One end of a 60 bar nitrogen tank needs a wall that also forms its outlet valve; five are made a year. It seats on the floor of a stainless collar, the datum. The collar has M42x1 up to 7.5 mm from that floor and a 46 mm bore beyond, and takes the gas away through four 3.3 mm holes at 10.5 mm each way from the axis. A 6 mm steel needle comes down the axis from the tank. Its 60° cone shuts on a 3 mm edge 14 mm from the datum, and its M6x1 thread starts 6 mm behind that edge; thread and seat must not move apart. Closing presses with about 470 N. The wall also carries an M8x1 burst plug with an 11.5 mm head and a 7 mm thread, venting to the same four holes. Proof pressure is 100 bar.

The tank pushes this wall onto the collar's floor with 6 MPa on 46 mm, or 10 kN, so the M42 thread only has to hold it in place. I turn it from phosphor bronze: a steel needle runs in it without galling, and the seat gives before the cone does.

Needle thread and seat are cut in one chucking, in one piece, so nothing can part them. The thread lies in a 14 mm guide that stands 15 mm into the tank, with a 3 mm cross drilling for the gas and two flats for a spanner. A recess 36 mm wide and 7 mm deep reaches all four outlet holes, so the wall needs no set angle. The 7 mm left above it can tilt on its narrow rim, so it sees up to 1.25 × 6 × 18² / 7² = 50 MPa, or 83 MPa in proof. Its holes can double that at their edges, to 165 MPa in proof; drawn phosphor bronze yields at about 250 MPa, so it holds. The burst plug sits 13.5 mm off the axis, where its head clears the guide and its bore opens into the recess. An O-ring on the 45.9 mm land seals the tank.

The model, in CadQuery:

```python
"""Bulkhead. Closes the tank. It has both the feed needle's thread and its seat, so that the shell's stretch can't part them.

Its recess spreads the gas to the four drillings; the burst plug vents that way too."""

import cadquery as cq


class Thread:
    def __init__(self, d, pitch):
        self.d = d
        self.pitch = pitch


SLIP = 0.1  # the land's play in the collar's bore, on the diameter
EDGE = 0.3
LEAD_IN = 0.6
BULKHEAD_THREAD = Thread(42, 1)
NEEDLE_THREAD = Thread(6, 1)
BURST_THREAD = Thread(8, 1)
RUN_OUT = 2
BULKHEAD_SEAL_BORE = 42
STRETCH = 1  # of the O-ring on its groove, on the diameter
WIDE_GROOVE = 2.65
HOLLOW_D = 46
BULKHEAD_LAND_Z, BULKHEAD_SEAL_Z, BULKHEAD_T = 8, 9.7, 14
DISTRIBUTOR_D, DISTRIBUTOR_L = 36, 7
GUIDE_D, GUIDE_L, GUIDE_AF, GUIDE_FLATS, GUIDE_PORT_Z, GUIDE_TAPPED = 14, 15, 12, 6, 2.5, 10.5
BURST_Y = 13.5
SEAT_D = 3


def core(thread):
    """The tap drill of a thread."""
    return round(thread.d - thread.pitch, 1)


def half_section(outside, inside):
    """Half the section of a turned piece. Corners are (diameter, z) or (diameter, z, chamfer), in rising order."""
    corners = outside + inside[::-1]
    places = [cq.Vector(d / 2, z) for d, z, *_ in corners]
    points = []
    for i, (_, _, *edge) in enumerate(corners):
        if edge:
            for neighbour in (places[i - 1], places[(i + 1) % len(places)]):
                points.append(places[i] + (neighbour - places[i]).normalized() * edge[0])
        else:
            points.append(places[i])
    return cq.Workplane("XZ").polyline(points).close()


def groove_section(groove, mouth):
    """Half the section of a groove, from its floor to the diameter mouth."""
    d, z, width = groove
    return (
        cq.Workplane("XZ")
        .moveTo((d + mouth) / 4, z + width / 2)
        .rect(abs(d - mouth) / 2, width)
    )


def tip(thread, z):
    """The chamfered corner at which a male thread starts."""
    return thread.d, z, round(thread.pitch * 2 / 3, 1)


def relief(thread, z, width):
    """The run-out groove of a male thread."""
    return thread.d - 1.5 * thread.pitch, z, width


GUIDE_TOP = BULKHEAD_T + GUIDE_L
GUIDE_THREAD_Z = GUIDE_TOP - GUIDE_TAPPED
BULKHEAD_OUTSIDE = [tip(BULKHEAD_THREAD, 0), (BULKHEAD_THREAD.d, BULKHEAD_LAND_Z), (HOLLOW_D - SLIP, BULKHEAD_LAND_Z, LEAD_IN),
                    (HOLLOW_D - SLIP, BULKHEAD_T, EDGE), (GUIDE_D, BULKHEAD_T), (GUIDE_D, GUIDE_TOP, EDGE)]
BULKHEAD_INSIDE = [(DISTRIBUTOR_D, 0, EDGE), (DISTRIBUTOR_D, DISTRIBUTOR_L), (SEAT_D, DISTRIBUTOR_L), (SEAT_D, BULKHEAD_T),
                   (core(NEEDLE_THREAD), BULKHEAD_T), (core(NEEDLE_THREAD), GUIDE_THREAD_Z), (NEEDLE_THREAD.d, GUIDE_THREAD_Z), (NEEDLE_THREAD.d, GUIDE_TOP, 1)]
# diameter of its floor, lower flank, width
BULKHEAD_GROOVE = (BULKHEAD_SEAL_BORE + STRETCH, BULKHEAD_SEAL_Z, WIDE_GROOVE)
BULKHEAD_RELIEF = relief(BULKHEAD_THREAD, BULKHEAD_LAND_Z - RUN_OUT, RUN_OUT)

bulkhead = half_section(BULKHEAD_OUTSIDE, BULKHEAD_INSIDE).revolve(360, (0, 0, 0), (0, 1, 0))
for groove in (BULKHEAD_GROOVE, BULKHEAD_RELIEF):
    bulkhead = bulkhead.cut(groove_section(groove, HOLLOW_D).revolve(360, (0, 0, 0), (0, 1, 0)))

flats = (
    cq.Workplane("XY", origin=(0, 0, GUIDE_TOP))
    .pushPoints([(0, (GUIDE_AF + GUIDE_D) / 2), (0, -(GUIDE_AF + GUIDE_D) / 2)])
    .rect(2 * GUIDE_D, GUIDE_D)
    .extrude(-GUIDE_FLATS)
)
port = (
    cq.Workplane("YZ", origin=(0, 0, BULKHEAD_T + GUIDE_PORT_Z))
    .circle(SEAT_D / 2)
    .extrude(GUIDE_D, both=True)
)
burst = (
    cq.Workplane("XY", origin=(0, BURST_Y, BULKHEAD_T))
    .circle(BURST_THREAD.d / 2)
    .extrude(-(BULKHEAD_T - DISTRIBUTOR_L))
)

result = bulkhead.cut(flats).cut(port).cut(burst)
```
